Before parts are placed, the edge of a flexible web must be pressed onto its belt along 1,220 mm, on both sides (120 pieces a year). Suction tips 2.6 mm across come down as near as 5 mm to the web's edge, which lies at y = 125 mm from the middle for the widest web and at 60 for the narrowest; the part must follow by hand setting. Beside a narrow web more tips come down on the part itself, on springs that give 3 mm. It is carried by a bar with a flat top from y = 146 to 162, which has M4 threads at y = 151, at ±115, ±345 and ±575 mm from mid-length, and which moves down with 235 N until its top is level with the conveyor's side rails, while the web, 0.5 mm thick, lies on a belt 0.2 mm lower. Thumb screws in the threads press down a strap, 3 mm thick and as long as the part, which lies on the part from y = 144 to 158.

The tips leave 3.7 mm of web edge to hold. The blade covers 3 mm and stays 0.7 mm clear of a tip. It should be thin there, so I cut it from 1 mm stainless 304 by laser: 1,220 x 100 mm, flat, with no coating to rub off on the web.

Six slots, 69.2 x 4.2 mm, run across it. They give 65 mm of travel, from the widest web to the narrowest, and their ends act as stops.

At the widest setting the blade stands out 24 mm from the bar. Under 235 N, or 0.19 N/mm, it bends about 0.04 mm at the web's edge. At the narrowest it stands out 89 mm and is soft: the web lifts it 0.3 mm, and it answers with only about 28 N along its whole length. That is the price of one blade for all widths. Both sums take the strap as stiff; midway between its screws, 230 mm apart, it lifts about 0.2 mm under 0.19 N/mm, five times what the blade bends, and the web is held more weakly there.

CAD program (CadQuery, mm):

```python
"""Clamp blade."""

import cadquery as cq

WIDTH_SET = 65  # clamp blades and edge guides slide in so far, for strips from 250 down to 120 wide
CLAMP_X = (-800, 420)
CLAMP_Y = 122
BLADE_T = 1
CLAMP_LONG = CLAMP_X[1] - CLAMP_X[0]
BLADE_SCREW_Y = 151


def width_slots(pitch, count, y, thick):
    """For thumb screws at y. They run outward, and their ends stop the piece at the widest and the narrowest strip."""
    return (
        cq.Workplane("XY", origin=(0, y + WIDTH_SET / 2, 0))
        .rarray(pitch, 1, count, 1)
        .slot2D(WIDTH_SET + 4.2, 4.2, 90)
        .extrude(thick)
    )


def make_clamp_blade():
    """Holds the strip's edge on the belt. It is thin, so that sprung suction tips beyond the edge of a narrow strip can come down on it."""
    return (
        cq.Workplane("XY", origin=(0, CLAMP_Y, 0))
        .box(CLAMP_LONG, BLADE_SCREW_Y + WIDTH_SET + 6 - CLAMP_Y, BLADE_T, centered=(True, False, False))
        .edges("|Z")
        .fillet(4)
        .cut(width_slots(230, 6, BLADE_SCREW_Y, BLADE_T))
    )


result = make_clamp_blade()
```
